- Job: end contact for one AAA cell in a toy's battery bay. It passes the current to a soldered lead.
- Datum: the cell's axis, 5.15 mm above the bay's floor. The floor is 1.3 mm thick and may be pierced. The lead is soldered behind it, where 2 mm is free.
- The bay's end wall backs the contact. Low rails, 1.2 mm high, stand 0.55 mm in front of that wall and leave 7.6 mm open between them.
- Sideways there is 5.25 mm from the axis to the bay's wall, and 4.65 mm to a rib on the other side. Beyond the rib, 10.5 mm from axis to axis, sits a second contact of opposite polarity.
- The door closes 12.1 mm above the floor.
- It meets either the cell's 3.7 mm nub or a 5.5 mm coil spring soldered to it.
- Current: 0.3 A, briefly 0.6 A. Cells are changed by hand.
- 400,000 a year.

The end wall takes the cell's push, so the contact needs no spring of its own and can be a flat plate. I blank it from 0.4 mm spring steel in one stroke, with no bend, and nickel-plate it for contact and soldering.

The plate is 8.9 mm wide. Both edges therefore sit behind the rails, and 1.6 mm of air stays between neighbouring contacts. At 11.9 mm high it ends 0.2 mm under the door, which keeps it from lifting out.

One tail goes down through a slot in the floor. Its barbs, 2 mm across, start 0.6 mm below the floor's face and end at 1.25 mm, so they bite within the 1.3 mm of plastic. The tail is 2.7 mm long and leaves 1.4 mm behind the floor for the lead. Above the barbs it narrows to 1.1 mm. Corners are rounded to 0.2 mm.

The part in CadQuery (millimetres):

```python
"""Terminal."""

import cadquery as cq

CELL_D = 10.3
BAY_FLOOR = 8.9
CELL_DEPTH = BAY_FLOOR + CELL_D / 2
CONTACT_T, CONTACT_H, CONTACT_TAIL_W, CONTACT_TAIL_L = 0.4, 11.9, 2, 2.7
CONTACT_W, CONTACT_R = 8.9, 0.2


def barbed_tail(x):
    """A contact's tail, whose barbs are stitched into the bay's floor."""
    low, barb = BAY_FLOOR - CELL_DEPTH, CONTACT_TAIL_W / 2
    flank = [(barb - 0.45, low), (barb - 0.45, low - 0.6), (barb, low - 0.6), (barb, low - 1.25), (barb - 0.3, low - CONTACT_TAIL_L)]
    return [(x + dx, y) for dx, y in [*[(-dx, y) for dx, y in flank], *flank[::-1]]]


def contact_outline(width, tails):
    low, half = BAY_FLOOR - CELL_DEPTH, width / 2
    return [(half, low), (half, low + CONTACT_H), (-half, low + CONTACT_H), (-half, low), *[point for x in tails for point in barbed_tail(x)]]


def terminal_outline():
    return contact_outline(CONTACT_W, [0])


result = (
    cq.Workplane("XY")
    .polyline(terminal_outline())
    .close()
    .extrude(CONTACT_T)
    .edges("|Z")
    .fillet(CONTACT_R)
)
```
